- Outer upright of a door frame that closes a data-centre aisle. It stands on the floor with its back against a rack.
- Height 2286 mm, fixed by the ceiling panels.
- A sill and a top rail butt against its inner face. Both are 38.1 mm square, with an M6 thread 22 mm deep in the middle of the end. The threads' axes lie 19.05 and 2266.95 mm above the floor.
- Between them a 4 mm pane enters the inner face in a rubber channel 8.2 mm wide and 8 mm deep.
- Site brackets grip the back with M8 or 5/16-18 T-nuts for 8 mm slots, at any height.
- Nothing may stand proud of the back.
- An opened door leaf can come to rest against the front.
- Dry indoor air. 800 a year.

Pane and T-nuts both want a slot over the full height, on opposite faces. That makes the post an extrusion: 6063-T6, anodised, 38.1 mm square to match the rails.

Each slot is 8.2 mm wide at the mouth, behind lips 2.5 mm thick, and opens to 16.5 mm for the nuts. The front and the face opposite it stay flat, with 1.6 mm walls. Between the two slots stands a core 9.1 mm thick.

The screws for sill and top rail pass through this core in 6.6 mm holes. An 11 mm counterbore cuts the outer lips, so an M6 head drops through and seats on the slot's floor, 14.5 mm down. It stays well below the back face. A 40 mm screw then reaches about 16 mm into the rail's thread. After sawing, two drilled and counterbored holes are all the work left.

The part in FreeCAD (millimetres):

```python
"""Post, centred on the origin: the floor is at z = -HEIGHT / 2 and the back at x = -BAR / 2."""

import FreeCAD as App
import Part
from FreeCAD import Vector

HEIGHT = 2286
BAR, CORNER = 38.1, 2
SLOT, LIP, COUNTERBORE = 8.2, 2.5, 11
CAVITY, CAVITY_DEPTH, FLOOR, SLOT_DEPTH = 16.5, 7, 11, 14.5
WALL, EDGE_R = 1.6, 0.5
BOLT_CORE, BOLT_CLEAR = 5, 6.6  # M6


def prism(points, length):
    """Polygon extruded along Z, centred on the XY plane."""
    corners = [Vector(x, y, -length / 2) for x, y in points]
    return Part.Face(Part.makePolygon(corners + corners[:1])).extrude(Vector(0, 0, length))


def upright_edges(shape):
    """Edges that run along Z."""
    return [e for e in shape.Edges if e.BoundBox.ZLength > 1]


def profile(width, length):
    """Hollow extrusion with a T-slot in two opposite faces and one bore along the core between them."""
    slot = [(0, SLOT), (LIP, SLOT), (LIP, CAVITY), (CAVITY_DEPTH, CAVITY), (SLOT_DEPTH, FLOOR)]
    right_slot = prism(
        [(width / 2 - d, w / 2) for d, w in slot]
        + [(width / 2 - d, -w / 2) for d, w in reversed(slot)],
        length,
    )
    left_slot = right_slot.mirror(Vector(0, 0, 0), Vector(1, 0, 0))

    outside = Part.makeBox(width, BAR, length, Vector(-width / 2, -BAR / 2, -length / 2))
    outside = outside.makeFillet(CORNER, upright_edges(outside))
    outside = outside.cut(right_slot).cut(left_slot)
    slot_edges = [e for e in upright_edges(outside) if abs(e.CenterOfMass.y) < CAVITY]
    outside = outside.makeFillet(EDGE_R, slot_edges)

    void = [(LIP, BAR - 2 * WALL), *((d, w + 2 * WALL) for d, w in slot[2:])]
    hollow = prism(
        [(width / 2 - d, w / 2) for d, w in reversed(void)]
        + [(d - width / 2, w / 2) for d, w in void],
        length,
    )
    hollow = hollow.makeFillet(EDGE_R, upright_edges(hollow))
    opposite_hollow = hollow.mirror(Vector(0, 0, 0), Vector(0, 1, 0))

    bore = Part.makeCylinder(BOLT_CORE / 2, length, Vector(0, 0, -length / 2))
    return outside.cut(hollow).cut(opposite_hollow).cut(bore)


holes = [Vector(-BAR / 2, 0, s * (HEIGHT - BAR) / 2) for s in (-1, 1)]

member = profile(BAR, HEIGHT)
for hole in holes:
    member = member.cut(Part.makeCylinder(BOLT_CLEAR / 2, BAR, hole, Vector(1, 0, 0)))
    member = member.cut(Part.makeCylinder(COUNTERBORE / 2, LIP + 1, hole, Vector(1, 0, 0)))

result = member
Part.show(result)
```
